We need 184,000 spring contacts a year for a socket that takes its package without force.

Datum: the pin's axis at the floor on which the contact stands; x rearward, mm.
- Pin: 0.40 to 0.50 across, within 0.125 of its place, comes from above, ends between z 7.7 and 5.7. Grip it with 0.3 N or more, at 1 A and 150 °C.
- Opening: a web 0.5 thick crosses under the pin. Its rear top edge, at z 5.6, moves from x 0.26 to 0.77, at worst 0.88; the surroundings give 0.1 of that. 20,000 times.
- Floor slot along x: 0.43 wide; 1.56 long to 1 deep, then 1.16 long to 2 deep.
- Board: top at z −2.3, 1.6 thick, holes 0.9.
- The next contacts stand 2.54 away along x and 1.27 across. A roof lies at z 9.7.

With neighbours 1.27 mm away across x, a flat fork cut from 0.4 mm strip fits best, and this quantity pays for a progressive die. Mill-hardened beryllium copper keeps its spring at 150 °C and yields at 1,035 MPa or more.

Behind a stiff front post, an arm narrows from 0.55 to 0.35 mm, for even stress. The web moves its knee by 0.37 mm net with about 2.4 N; at the waist that is 2.4 x 2.4/(0.4 x 0.35²/6) = 705 MPa, or 870 MPa at the worst travel. The jaws normally open to about 0.77 mm; a 0.50 mm pin that may stand 0.125 mm off either way needs 0.75 mm. That holds only while the web reaches x 0.76. If it stops as far short as it may overshoot, at x 0.66, the jaws open to just 0.10 + 0.67 x 0.36/0.47 = 0.61 mm, and such a pin rubs on them. To take every pin without force, the socket must stop the open web between x 0.76 and 0.88, so at 0.82 ± 0.06; the worst travel, and its stress, stay as they are.

At rest they are 0.10 mm apart, so a 0.40 mm pin feels 0.30 mm x 1.27 N/mm = 0.38 N. One jaw sits higher than the other, which leaves a slot of 0.32 mm for the punch.

The shank is 0.04 mm over its slot, with barbs on the lower step and shoulders on the floor. The tail is 0.72 mm across its corners.

CAD program (build123d, mm):

```python
"""Contact, drawn lying flat: x as in the brief, y the height above the floor (the brief's z), z across the strip."""

from build123d import *

FOOT_H = 0.8
FLOOR = 1.5
SEAT = 2
SEAT_STEP = 1
FLOOR_Z = FOOT_H + FLOOR
STRIP = 0.4  # beryllium copper C17200, mill-hardened TM08, yields at 1035 MPa or more
TAIL_W, TAIL_OUT, TAIL_TAPER = 0.6, 3.5, 0.25  # for IPC-2222 plated holes of 0.9 to 1.0 in a 1.6 board
SHANK_W = 1.6
NECK_W = 1.2
BARB = 0.03
BARB_H = -1.3
RAMP = 0.2
POST_BACK, POST_ROOT, POST_THROAT, POST_R = -1.1, (-0.15, -0.2), -0.7, 0.15
ARM_W = 0.35  # as slim as a die can trim it
ARM_BACK, ARM_ROOT, ARM_R, HEEL_R, WAIST_H, WAIST_R = 0.95, (0.4, 0.3), 0.6, 1, 3.2, 4  # tapered for even stress
KNEE_X, KNEE_H = 0.3, 5.6
POST_JAW, POST_TIP, ARM_JAW, ARM_TIP, TIP_H = (-0.37, 9.1), -0.6, (-0.32, 8.4), 0.15, 9.5
TIP_BACK, TIP_LAND = 0.42, 0.2  # the open arm stays clear of the next post


def contact_edges():
    """Corners (x, y) or (x, y, radius), unbent: down the post's side, up the arm's side, and round the crotch."""
    tail_end = -FLOOR_Z - TAIL_OUT
    shank = [(TAIL_W / 3, tail_end), (TAIL_W / 2, tail_end + TAIL_TAPER), (TAIL_W / 2, -SEAT - TAIL_TAPER),
             (NECK_W / 2, -SEAT), (NECK_W / 2, BARB_H - RAMP), (NECK_W / 2 + BARB, BARB_H), (NECK_W / 2, BARB_H),
             (NECK_W / 2, -SEAT_STEP), (SHANK_W / 2, RAMP - SEAT_STEP), (SHANK_W / 2, 0)]
    post = [(POST_TIP - ARM_W, TIP_H), (POST_BACK, ARM_JAW[1]), (POST_BACK, 0)]
    arm = [(ARM_BACK - ARM_W, WAIST_H, WAIST_R), (KNEE_X, KNEE_H), (*ARM_JAW, ARM_R), (ARM_TIP, TIP_H)]
    back = [(x + ARM_W, *rest) for x, *rest in arm[:-1]] + [(TIP_BACK, TIP_H - TIP_LAND), (TIP_BACK, TIP_H)]
    crotch = [(*ARM_ROOT, HEEL_R), (*POST_ROOT, POST_R), (POST_THROAT, ARM_JAW[1]), (*POST_JAW, POST_R), (POST_TIP, TIP_H)]
    return post + [(-x, y) for x, y in shank[::-1]], shank + [(ARM_BACK, 0)] + back, arm[::-1] + crotch


corners = sum(contact_edges(), [])
with BuildPart() as contact:
    with BuildSketch() as fork:
        Polygon(*[corner[:2] for corner in corners], align=None)
        for x, y, radius in (corner for corner in corners if len(corner) == 3):
            fillet(fork.vertices().sort_by_distance((x, y, 0))[0], radius)
    extrude(amount=STRIP / 2, both=True)

result = contact.part
```
